At the rear of a cast spring can there is a round service opening, 96 mm across. It needs a cover that keeps card dust and fingers out.

Round the opening is a machined flat, 156 mm in diameter, with six M8 threads on a 124 mm circle. Fitters use the same threads for a jack, so the cover comes off now and then. Inside, the end of a moving rod comes within 4 mm of the flat's plane. The springs push the rod toward the cover with 14 to 37 kN, but a crank pin at the rod's far end holds it, so nothing loads the cover while that pin is in. With the pin out and no jack on, the rod's end comes to stand 2 mm proud of the flat. The can breathes through its own vents. 100 a year, for a dry hall.

With the crank pin in, there is no load and no pressure, so a flat disc is enough. It is no stop for the rod: if the pin is drawn with the cover on, the springs drive the rod's end into it, with 14 kN still left in them. So the jack must hold the rod before the pin is drawn, and the cover goes back only when the pin is in again. A plain disc would hide the rod and warn nobody, so a round label is stuck on the painted outer face: "Spring-loaded rod, up to 37 kN. Take this cover off and fit the jack before drawing the crank pin. Refit the cover only with the pin in." The label is 100 mm across, which keeps it 5.5 mm inside the screw heads. The disc also has to be flat: the rod's end comes within 4 mm, which rules out a spigot, a dished shape or anything fixed to the inner face.

The disc is 148 mm across, which leaves 12 mm from each screw's centre to the edge and stays on the machined flat. It is 5 mm thick, so it stays flat under the screws and survives being taken off and dropped. The six holes are 9 mm, for easy fitting on M8.

It is laser-cut from S235 with the holes in the same cut. No machining follows, only deburring, paint and the label.

The part in build123d (millimetres):

```python
"""Can cover."""

from dataclasses import dataclass, replace
from math import atan2, cos, degrees, radians, sin, tan
from build123d import *

PLATE_THICK = 40
SHOULDER_AHEAD, SHOULDER_HEIGHT = 370, 720
ARM_LEAN = 13
PRESS = 0.03
PITCH = {3: 0.5, 4: 0.7, 5: 0.8, 6: 1, 8: 1.25, 10: 1.5, 12: 1.75, 16: 2, 20: 2.5, 24: 3}
TAP_DRILL = {3: 2.5, 4: 3.3, 5: 4.2, 6: 5, 8: 6.8, 10: 8.5, 12: 10.2, 16: 14, 20: 17.5, 24: 21}
CLEARANCE = {3: 3.4, 4: 4.5, 5: 5.5, 6: 6.6, 8: 9, 10: 11, 12: 13.5, 16: 17.5, 20: 22}
HEAD = {3: 5.5, 4: 7, 5: 8.5, 6: 10, 8: 13, 10: 16, 12: 18, 16: 24, 20: 30}  # ISO 4762
KEYS = {14: (5, 5, 3), 15: (5, 5, 3), 20: (6, 6, 3.5), 24: (8, 7, 4), 25: (8, 7, 4), 30: (8, 5, 2.5), 35: (10, 8, 5), 45: (8, 5, 2.5)}  # DIN 6885, low form for 30 and 45: wide, high, sunk
DRILL_POINT = 118
HUB_FACE = 260
CRANK = (160, 15)
TRUNNION_X, BALANCER_Y, TRUNNION_Z = 325, 280, 645
CAN_REAR = -225
HOME, FLIP = Location(), Rot(180, 0, 0)
ALONG_X = Rot(0, 90, 0)
ALONG_Y = Rot(-90, 0, 0)
AGAINST_Y = Rot(90, 0, 0)


def up(z):
    return Pos(0, 0, z)


def polar(r, angle):
    return r * cos(radians(angle)), r * sin(radians(angle))


def circle_of(d, count, start=0):
    return [polar(d / 2, start + 360 * k / count) for k in range(count)]


SHOULDER = Pos(-SHOULDER_AHEAD, 0, PLATE_THICK + SHOULDER_HEIGHT)
ARM = SHOULDER * Rot(0, -ARM_LEAN, 0)
CRANK_PIN = ARM * Pos(CRANK[0], HUB_FACE, CRANK[1]) * ALONG_Y
TRUNNION = Pos(TRUNNION_X, BALANCER_Y, TRUNNION_Z)
ROD_LINE = (CRANK_PIN * up(BALANCER_Y - HUB_FACE)).position - TRUNNION.position
BALANCER = TRUNNION * Rot(0, degrees(atan2(ROD_LINE.X, ROD_LINE.Z)), 0)


def sketch(corners, at=HOME):
    """A closed outline through (x, y) or (x, y, corner radius)."""
    with BuildSketch(Plane(at)) as outline:
        Polygon(*[corner[:2] for corner in corners], align=None)
        for x, y, *radius in corners:
            if radius:
                fillet(outline.vertices().sort_by_distance((x, y, 0))[0], radius[0])
    return outline.sketch


def oblong(x0, x1, y0, y1, *radius):
    return [(x0, y0, *radius), (x1, y0, *radius), (x1, y1, *radius), (x0, y1, *radius)]


def slot(length, width, at=HOME):
    with BuildSketch(Plane(at)) as outline:
        SlotOverall(length, width)
    return outline.sketch


def lathe(profile, at=HOME, mode=Mode.ADD):
    """Revolves (radius, height) corners about the z axis of a frame."""
    revolve(sketch(profile, at * AGAINST_Y), Axis(at), mode=mode)


def disc(d, low, high, at=HOME, mode=Mode.ADD, bore=0):
    lathe(oblong(bore / 2, d / 2, low, high), at, mode)


@dataclass(frozen=True)
class Holes:
    """Holes down from the plane of a frame. kind: clear, tap or ream; sink: a counterbore's (diameter, depth); fine: the pitch, if not coarse.

    gallery: how deep the tap drill goes on, as a way for grease.
    """
    at: Location
    spots: list
    d: float
    depth: float
    kind: str = "clear"
    through: bool = True
    sink: tuple = ()
    fine: float = 0
    gallery: float = 0

    @property
    def pitch(self):
        return self.fine or PITCH[self.d]

    @property
    def drill(self):
        return self.d - self.fine if self.fine else TAP_DRILL[self.d] if self.kind == "tap" else round(self.d - 0.2, 1) if self.kind == "ream" else self.d

    @property
    def drill_depth(self):
        return self.gallery or self.depth + (0 if self.through or self.kind == "clear" else 3 * self.pitch if self.kind == "tap" else 0.5)

    @property
    def places(self):
        return [self.at * Pos(*spot) for spot in self.spots]

    @property
    def profile(self):
        mouth = [(self.sink[0] / 2, 0), (self.sink[0] / 2, -self.sink[1]), (self.d / 2, -self.sink[1])] if self.sink else [(self.d / 2, 0)]
        run_out = [(self.drill / 2, -self.depth), (self.drill / 2, -self.drill_depth)] if self.drill_depth > self.depth else []
        point = 0 if self.through else self.drill / 2 / tan(radians(DRILL_POINT / 2))
        return [(0, 0), *mouth, (self.d / 2, -self.depth), *run_out, (0, -self.drill_depth - point)]


@dataclass(frozen=True)
class Bolting:
    """Screws into the plane of a frame, through grip of other pieces; through: the thickness of a piece that is tapped right through.

    locked: precoated to DIN 267-27, which locks screws that turn or shake, and seals threads that open into grease or past a gasket.
    """
    at: Location
    spots: list
    size: int
    length: int
    grip: float
    sink: float = 0
    through: float = 0
    standard: str = "ISO4762"
    locked: bool = False

    @property
    def tapped(self):
        return Holes(self.at, self.spots, self.size, self.through or self.length - self.grip + 2 * PITCH[self.size], "tap", bool(self.through))

    @property
    def clear(self):
        sink = (HEAD[self.size] + 2, self.sink) if self.sink else ()
        return Holes(self.at * up(self.grip + self.sink), self.spots, CLEARANCE[self.size], self.grip + self.sink, sink=sink)

    @property
    def places(self):
        return [self.at * Pos(*spot, self.grip) for spot in self.spots]


def within(frame, *cuts):
    """The cuts in the coordinates of the piece that stands at that frame."""
    return [replace(cut, at=frame.inverse() * cut.at) for cut in cuts]


def cutter(cut):
    with BuildPart() as tool:
        lathe(cut.profile)
    return tool.part


def machine(cuts):
    """Takes seats and holes out of the part that is being built."""
    for cut in cuts:
        tool = cutter(cut)
        with Locations(*cut.places):
            add(tool, mode=Mode.SUBTRACT)


def key_place(d, z):
    return Pos(d / 2 - KEYS[d][2], 0, z) * ALONG_X


def keyseat(d, z, length):
    extrude(slot(length - PRESS, KEYS[d][0] - PRESS, key_place(d, z)), KEYS[d][1], mode=Mode.SUBTRACT)  # P9


CAN_COVER_BOLTS = Bolting(BALANCER * up(CAN_REAR) * FLIP, circle_of(124, 6), 8, 16, 5, through=14, locked=True)


def point(place):
    return [round(v, 3) for v in place.position]


profile = oblong(0, 74, 0, CAN_COVER_BOLTS.grip)  # the warning label, 100 across, goes on the upper face, which looks outward
cuts = within(CAN_COVER_BOLTS.at, CAN_COVER_BOLTS.clear)
keys = ()
grooves = ()
inner_grooves = ()

with BuildPart() as piece:
    lathe(profile)
    for d, low, high in grooves:
        disc(d + 12, low, high, mode=Mode.SUBTRACT, bore=d)
    for groove in inner_grooves:
        disc(*groove, mode=Mode.SUBTRACT)
    machine(cuts)
    for key in keys:
        keyseat(*key)

result = piece.part
```
